This bar joins the two windows of a slide rule's cursor along the upper edge and houses the spring that presses on the rule. Origin at the cursor's centre, on the rule's mid-plane.

- Rule's edge: y = 15.5.
- Windows: seats at z = ±2.0. Outline 29 mm long at y = 15.5, narrowing to 26.5 mm at 21.5, with 1.5 mm corners.
- One brass insert, 3 mm across and 4 mm long, at (0, 18.7), takes a screw from each side.
- Spring: a bowed steel leaf, 0.18 mm thick, 2.9 mm high and 20.3 mm from tip to tip as fitted. Its 3 mm crown bears on the rule, and its legs slope back at 14° to tips that need a floor at y = 17.8. Force 1.5 N.

The leaf must stay put while the cursor is off the rule, be hidden from the front, and not be crushed when the cursor is pushed sideways. Annual need: 50,000.

The seat has lips, a roof and a boss, which is a moulder's job, so the bar is PA6. Apart from its mouth toward the rule, the seat opens only toward the back, where the window closes it; the mould then needs no side core. A 0.8 mm roof hides the leaf from the front and leaves 3.2 mm for its 2.9 mm height.

At the floor the seat is 21.6 mm long, but its mouth is only 17 mm, so a lip covers about 1.6 mm of each tip and keeps the leaf in.

The insert sits right behind the crown. A boss, 13 mm wide at its foot and 3 mm at its top, leaves 1.2 mm of nylon in front of the hole. That hole is 2.8 mm, and the insert is set in hot, so its knurl sinks 0.1 mm into the nylon all round. In a 3.0 mm hole, no smaller than the insert, the knurl would have nothing to bite, and the insert could turn under its screw, or drop out before both windows are on.

The bar's face stands 0.3 mm off the rule. Pushed sideways, it lands on the rule with 0.12 mm still left between crown and boss, so the leaf can't be crushed. The sides have 1° of draft.

The model, in FreeCAD:

```python
"""Spring bar. The leaf's seat has a lip over each tip; its roof hides it, and the back window shuts it."""

import math

import FreeCAD as App
import Part
from FreeCAD import Vector

WIDTH = 31
SEAT_L, SEAT_W, SEAT_MOUTH, SEAT_DEPTH = 21.6, 1.1, 17, 2.3
SEAT_BOSS_L, SEAT_BOSS_FOOT, SEAT_BOSS_DEPTH, SEAT_ROOF = 3, 13, 0.6, 0.8
CURSOR_L, CURSOR_END_L, CURSOR_W, CURSOR_R = 29, 26.5, 43, 1.5
BAR_T = 4
BAR_CLEAR = 0.3
BAR_DRAFT = 1
CURSOR_SCREW_Y = 18.7
SPRING_BAR_HOLES = [(0, CURSOR_SCREW_Y)]
PAN_D = 2
BUSH_D = PAN_D + 1  # knurled brass insert M2 x 4, takes a screw from each side
BUSH_HOLE = BUSH_D - 0.2  # the insert is set in hot, and its knurl bites 0.1 all round


def bar_outline(z, inset=0.0):
    """The bar's outline at height z, with its walls moved in by inset."""
    back = WIDTH / 2 + BAR_CLEAR
    back_x = CURSOR_L / 2 - BAR_CLEAR * (CURSOR_L - CURSOR_END_L) / (CURSOR_W - WIDTH)
    end_x, end = CURSOR_END_L / 2, CURSOR_W / 2
    lean = math.atan2(back_x - end_x, end - back)

    # centre and radius of the rounded corner
    cy = end - CURSOR_R
    cx = back_x - (cy - back) * math.tan(lean) - CURSOR_R / math.cos(lean)
    r = CURSOR_R - inset

    def on_corner(angle):
        return cx + r * math.cos(angle), cy + r * math.sin(angle)

    half = [
        (back_x - inset * math.tan(lean) - inset / math.cos(lean), back + inset),
        on_corner(lean),
        on_corner((lean + math.pi / 2) / 2),
        on_corner(math.pi / 2),
    ]
    right_back, right_side, right_mid, right_end = [Vector(x, y, z) for x, y in half]
    left_back, left_side, left_mid, left_end = [Vector(-x, y, z) for x, y in half]
    curves = [
        Part.LineSegment(left_back, right_back),
        Part.LineSegment(right_back, right_side),
        Part.Arc(right_side, right_mid, right_end),
        Part.LineSegment(right_end, left_end),
        Part.Arc(left_end, left_mid, left_side),
        Part.LineSegment(left_side, left_back),
    ]
    return Part.Wire([c.toShape() for c in curves])


def seat_outline(z, grow=0.0):
    """The seat's outline at height z, with its walls moved out by grow."""
    slope = math.atan2(SEAT_DEPTH - SEAT_BOSS_DEPTH, (SEAT_BOSS_FOOT - SEAT_BOSS_L) / 2)
    shift = grow * math.tan(slope / 2)
    half = [
        (SEAT_MOUTH / 2 + grow, 0),
        (SEAT_MOUTH / 2 + grow, SEAT_DEPTH - SEAT_W - grow),
        (SEAT_L / 2 + grow, SEAT_DEPTH - SEAT_W - grow),
        (SEAT_L / 2 + grow, SEAT_DEPTH + grow),
        (SEAT_BOSS_FOOT / 2 - shift, SEAT_DEPTH + grow),
        (SEAT_BOSS_L / 2 - shift, SEAT_BOSS_DEPTH + grow),
    ]
    outline = half + [(-x, y) for x, y in reversed(half)]
    points = [Vector(x, WIDTH / 2 + y, z) for x, y in outline]
    return Part.makePolygon(points + points[:1])


roof_z = BAR_T / 2 - SEAT_ROOF
seat_h = BAR_T - SEAT_ROOF
draft = math.tan(math.radians(BAR_DRAFT))
outline = bar_outline(roof_z)

roof = Part.makeLoft([outline, bar_outline(roof_z + SEAT_ROOF, SEAT_ROOF * draft)], True, True)
body = Part.makeLoft([outline, bar_outline(roof_z - seat_h, seat_h * draft)], True, True)

seat = Part.makeLoft(
    [seat_outline(roof_z), seat_outline(roof_z - seat_h, seat_h * draft)], True, True
)

holes = [
    Part.makeCylinder(BUSH_HOLE / 2, 2 * BAR_T, Vector(x, y, -BAR_T))
    for x, y in SPRING_BAR_HOLES
]

result = body.cut(seat).fuse(roof).cut(holes)
Part.show(result)
```
